- Keeps the hinge of a folding carrying handle in the corner of a sheet-steel dish, and stops the handle when it stands straight out.
- Datum: the hinge axis; y points to the dish's end wall, z outward. End wall and floor are each 7.7 mm from the axis. The dish's flange lies at z = 7.7 mm, is 165 mm wide and runs out to y = 27.7 mm.
- Two bushes, 15 mm in diameter and 25 mm long, sit at x = ±34.5 mm. The handle's legs are 8 mm rods at x = ±57 mm.
- The dish's own rivets at (±71, 16.2) and (±24, 18.2) need 11 mm of room for the rivet gun.
- Load: 500 N toward +y on the grip, 54 mm out from the axis.
- Outdoors, in rain.
- 3,000 a year.

The stop sits close to the axis, so the forces are far larger than the pull. With the stop in a plate on the flange, its lever is 8.7 mm: the legs press on it with 500 x 54 / 8.7 = 3.1 kN, and the bushes push back on the bend with 2.6 kN.

That calls for 2 mm S355 sheet, laser cut, bent and zinc plated. If only the 50 mm in front of the bushes worked, as a beam 15.4 mm long, the bend would see 2,600 x 15.4 / 4 / 33.3 mm³ = 300 MPa. Soft drawing steel would yield.

- The bend has an inside radius of 7.7 mm and closes the pocket that the dish's wall and floor begin. It is 102 mm wide, which clears the legs by 2 mm on each side.
- The stop edges lie 4 mm beyond the axis, so the 8 mm legs meet them at 90 degrees.
- Five rivets hold the plate to the flange, and four hold a 12 mm foot to the floor. Cutouts clear the dish's own rivets.

The part in CadQuery (millimetres):

```python
"""Retainer. The origin is the middle of the dish's flange, on its underside; the hinge axis lies at y = 27.3, z = -6.5."""

from math import cos, radians, sin, tan
import cadquery as cq

T = 1.2
RETAINER_T = 2
FLANGE_R = 20
SMALL_HOLE = 4.2
HANDLE = (165, 110)
HANDLE_RECESS = (124, 72, -1, 15.4, T)
HANDLE_HOLES = [(24, -46), (71, -43), (74, 0), (71, 43.5), (24, 45.5)]
FLANGE_RIVETS, FLANGE_RIVET_D = [(0, 45.5), (53, 45.5), (74, 29)], 5
FOOT_RIVETS, FOOT, FOOT_SLOPE, BARREL, RETAINER_EAR, HEAD_ROOM = [(15, 9.5), (45, 9.5)], 12, 85, 102, (63, 21), 11
ROD = 8
HANDLE_FLOOR, BARREL_R = T - HANDLE_RECESS[3], HANDLE_RECESS[3] / 2
PIVOT_Y, PIVOT_Z = HANDLE_RECESS[2] + HANDLE_RECESS[1] / 2 - BARREL_R, HANDLE_FLOOR + BARREL_R
FOOT_R = 1.5 * RETAINER_T
FOOT_DROP = 2 * BARREL_R - (BARREL_R + FOOT_R + RETAINER_T) * (1 - cos(radians(FOOT_SLOPE)))
# centre of the bend above the foot
FOOT_Y = (
    PIVOT_Y
    - (BARREL_R + FOOT_R + RETAINER_T) * sin(radians(FOOT_SLOPE))
    - FOOT_DROP / tan(radians(FOOT_SLOPE))
)
FOOT_Z = HANDLE_FLOOR + RETAINER_T + FOOT_R


def pairs(points):
    """The points and their mirror images, about x = 0."""
    return list(dict.fromkeys((s * x, y) for x, y in points for s in (-1, 1)))


def barrel_point(r, angle):
    """A point of the bend round the barrel, at an angle from its top."""
    return PIVOT_Y - r * sin(radians(angle)), PIVOT_Z + r * cos(radians(angle))


def foot_point(r, angle):
    """A point of the bend above the foot, at an angle from its bottom."""
    return FOOT_Y + r * sin(radians(angle)), FOOT_Z - r * cos(radians(angle))


def retainer_strip():
    """The bent sheet round the barrel, down to the foot."""
    barrel_outer, foot_outer = BARREL_R + RETAINER_T, FOOT_R + RETAINER_T
    return (
        cq.Workplane("YZ")
        .moveTo(*barrel_point(barrel_outer, 0))
        .threePointArc(barrel_point(barrel_outer, FOOT_SLOPE / 2), barrel_point(barrel_outer, FOOT_SLOPE))
        .lineTo(*foot_point(FOOT_R, FOOT_SLOPE))
        .threePointArc(foot_point(FOOT_R, FOOT_SLOPE / 2), foot_point(FOOT_R, 0))
        .lineTo(FOOT_Y - FOOT, FOOT_Z - FOOT_R)
        .lineTo(FOOT_Y - FOOT, FOOT_Z - foot_outer)
        .lineTo(*foot_point(foot_outer, 0))
        .threePointArc(foot_point(foot_outer, FOOT_SLOPE / 2), foot_point(foot_outer, FOOT_SLOPE))
        .lineTo(*barrel_point(BARREL_R, FOOT_SLOPE))
        .threePointArc(barrel_point(BARREL_R, FOOT_SLOPE / 2), barrel_point(BARREL_R, 0))
        .close()
        .extrude(BARREL / 2, both=True)
    )


def retainer_plate():
    """The part on the dish's flange. The edge beside the barrel stops the bail."""
    base = cq.Workplane("XY", origin=(0, 0, T))
    notch = base.rect(2 * RETAINER_EAR[0], PIVOT_Y + ROD / 2, centered=(True, False)).extrude(RETAINER_T)
    tongue = base.center(0, PIVOT_Y).rect(BARREL, ROD, centered=(True, False)).extrude(RETAINER_T)
    rivets = base.pushPoints(pairs(FLANGE_RIVETS)).circle((FLANGE_RIVET_D + 0.2) / 2).extrude(RETAINER_T)
    # room for the rivet gun's nose
    nose_holes = base.pushPoints(pairs(HANDLE_HOLES[3:4])).circle(HEAD_ROOM / 2).extrude(RETAINER_T)
    nose_slots = (
        base.pushPoints([(x, y + HEAD_ROOM / 2) for x, y in pairs(HANDLE_HOLES[4:])])
        .slot2D(2 * HEAD_ROOM, HEAD_ROOM, 90)
        .extrude(RETAINER_T)
    )
    return (
        base.center(0, RETAINER_EAR[1])
        .rect(HANDLE[0], HANDLE[1] / 2 - RETAINER_EAR[1], centered=(True, False))
        .extrude(RETAINER_T)
        .edges("|Z").edges(">Y").fillet(FLANGE_R)
        .cut(notch)
        .edges("|Z").edges("<Y").fillet(4)
        .union(tongue)
        .cut(rivets)
        .cut(nose_holes)
        .cut(nose_slots)
    )


foot_holes = cq.Workplane("XY").pushPoints(pairs(FOOT_RIVETS)).circle(SMALL_HOLE / 2).extrude(-20)

result = retainer_strip().union(retainer_plate()).cut(foot_holes)
```
